This part covers the top of a purge cabinet and forms its sloped console, 40 a year, indoors. From the deck's top, the door's face (minus is forward) and the centre line: the deck runs from −115 to 547, is 455 wide and has M5 screws from below at ±135, −102 and 532; the dock's skirts end 125 up, its apron slopes 30° and its skirt ends 2 mm above a console rising from height 60 at the front edge, and its parts hang down within ±159, 6 to 256. Up that slope sit a 22 mm stop switch (−178.5/55.5), a 100 × 64 touch panel (154/51) and five 3 mm lamps 10 apart (−146/61) with board standoffs at −122/39 and 79, while 10 × 20 posts at ±221, 305 bring a 200 N forward pull, 310 up, into 1.5 mm steel end plates joined to this part.

Back, top, console and front are one strip of sheet, folded five times, so no seam crosses the console. It is 1.5 mm DC01 steel, laser-cut and powder-coated, with the end plates welded on. It is 452 mm wide, which with two 1.5 mm plates makes the deck's 455.

The top lies 123 mm above the deck, 2 below the dock's skirts, and the console keeps the same gap under the apron's skirt. An opening of 322 × 256 mm clears the hanging dock parts by about 2 mm at the sides and rear.

The holes for stop switch, lamps and touch panel are cut flat, before bending. The stop switch's hole has a keyway, which takes the twist that frees the button.

Each post passes a notch at the hood's edge with 0.75 mm of play, so it can lie against its end plate. The pull tips the head forward: 200 × 310/634 = 98 N on the two rear screws. These go into press nuts in 25 mm flanges turned inward along the deck.

The model, in OpenSCAD:

```openscad
// Hood. Heights (z) are measured from the floor; the deck's top is at HEAD_LOW, 747.

$fn = 96;

WIDTH = 455;
DEPTH = 662;
NOSE_Y = -115;
BACK_Y = NOSE_Y + DEPTH;
SHEET = 1.5;
FLANGE = 25;
BODY_TOP = 744;
DECK_T = 3;
HEAD_LOW = BODY_TOP + DECK_T;
BROW_Z = 807;
HEAD_TOP = 870;
SLOPE = 30;
CREST_Y = NOSE_Y + (HEAD_TOP - BROW_Z) / tan(SLOPE);
HEAD_HOLES = [for (x = [-135, 135], y = [NOSE_Y + 13, BACK_Y - 15]) [x, y]];
WELL_W = 322;  // the opening under the dock
WELL_YS = [2, 258];
STOP_AT = [-178.5, 55.5];
STOP_D = 22;
STOP_HOLE_D = STOP_D + 0.3;  // IEC 60947-5-1; the key takes the twist that frees the button
STOP_KEYWAY = [3.2, 3.6];
LAMP_AT = [-146, 61];
LAMP_PITCH = 10;
LAMP_D = 3;
LAMPS = [for (k = [-2:2]) LAMP_AT + [0, k * LAMP_PITCH]];
LAMP_BOARD_AT = [-130, 59];
LAMP_BOARD_HOLES = [[8, -20], [8, 20]];
STANDOFF_D = 4.2;
TOUCH_AT = [154, 51];
TOUCH_BODY = [100, 64];
RAIL_X = 216;
RAIL_Y = 305;
RAIL_POST = [10, 20];
RAIL_POSTS = [for (side = [-1, 1]) [side * (RAIL_X + RAIL_POST[0] / 2), RAIL_Y]];
RAIL_PLAY = 1.5;
CLINCH_HOLE_D = 6.4;
eps = 0.01;

HEAD_SECTION = [
    [BACK_Y, HEAD_LOW],
    [BACK_Y, HEAD_TOP],
    [CREST_Y, HEAD_TOP],
    [NOSE_Y, BROW_Z],
    [NOSE_Y, HEAD_LOW]
];

// A cutter with round corners, through the sheet from z0 to z0 + SHEET.
module pad(size, z0, radius = 0, at = [0, 0]) {
    translate([at[0], at[1], z0 - eps])
        linear_extrude(SHEET + 2 * eps)
            if (radius > 0)
                offset(r = radius)
                    square([size[0] - 2 * radius, size[1] - 2 * radius], center = true);
            else
                square(size, center = true);
}

// A round cutter through the sheet from z0 to z0 + SHEET.
module drill(d, z0, at) {
    translate([at[0], at[1], z0 - eps])
        cylinder(d = d, h = SHEET + 2 * eps);
}

// Sheet that lies inside an outline, with an inside bend radius of one thickness.
module folded(outline, t = SHEET) {
    difference() {
        offset(r = 2 * t) offset(delta = -2 * t) polygon(outline);
        offset(r = t) offset(delta = -2 * t) polygon(outline);
    }
}

// The bent sheet, open below between its two flanges.
module shell() {
    rotate([90, 0, 90])
        linear_extrude(WIDTH - 2 * SHEET, center = true)
            difference() {
                folded(HEAD_SECTION);
                translate([NOSE_Y + FLANGE, HEAD_LOW - eps])
                    square([DEPTH - 2 * FLANGE, SHEET + 2 * eps]);
            }
}

// The stop switch's hole and keyway.
module stop_hole(centre) {
    drill(STOP_HOLE_D, -SHEET, centre);
    pad(STOP_KEYWAY, -SHEET, at = centre + [0, STOP_HOLE_D / 2]);
}

// The openings in the sloped console, with its outer face at z = 0.
module console_cuts() {
    pad(TOUCH_BODY + [1, 1], -SHEET, 1, TOUCH_AT);
    for (at = LAMPS)
        drill(LAMP_D + 1, -SHEET, at);
    for (hole = LAMP_BOARD_HOLES)
        drill(STANDOFF_D, -SHEET, LAMP_BOARD_AT + hole);
    stop_hole(STOP_AT);
}

module hood() {
    difference() {
        shell();
        pad([WELL_W, WELL_YS[1] - WELL_YS[0]], HEAD_TOP - SHEET, 5,
            [0, (WELL_YS[0] + WELL_YS[1]) / 2]);
        translate([0, NOSE_Y, BROW_Z])
            rotate([SLOPE, 0, 0])
                console_cuts();
        for (at = HEAD_HOLES)
            drill(CLINCH_HOLE_D, HEAD_LOW, at);
        for (post = RAIL_POSTS)
            pad(RAIL_POST + [RAIL_PLAY, RAIL_PLAY], HEAD_TOP - SHEET, at = post);
    }
}

hood();
```
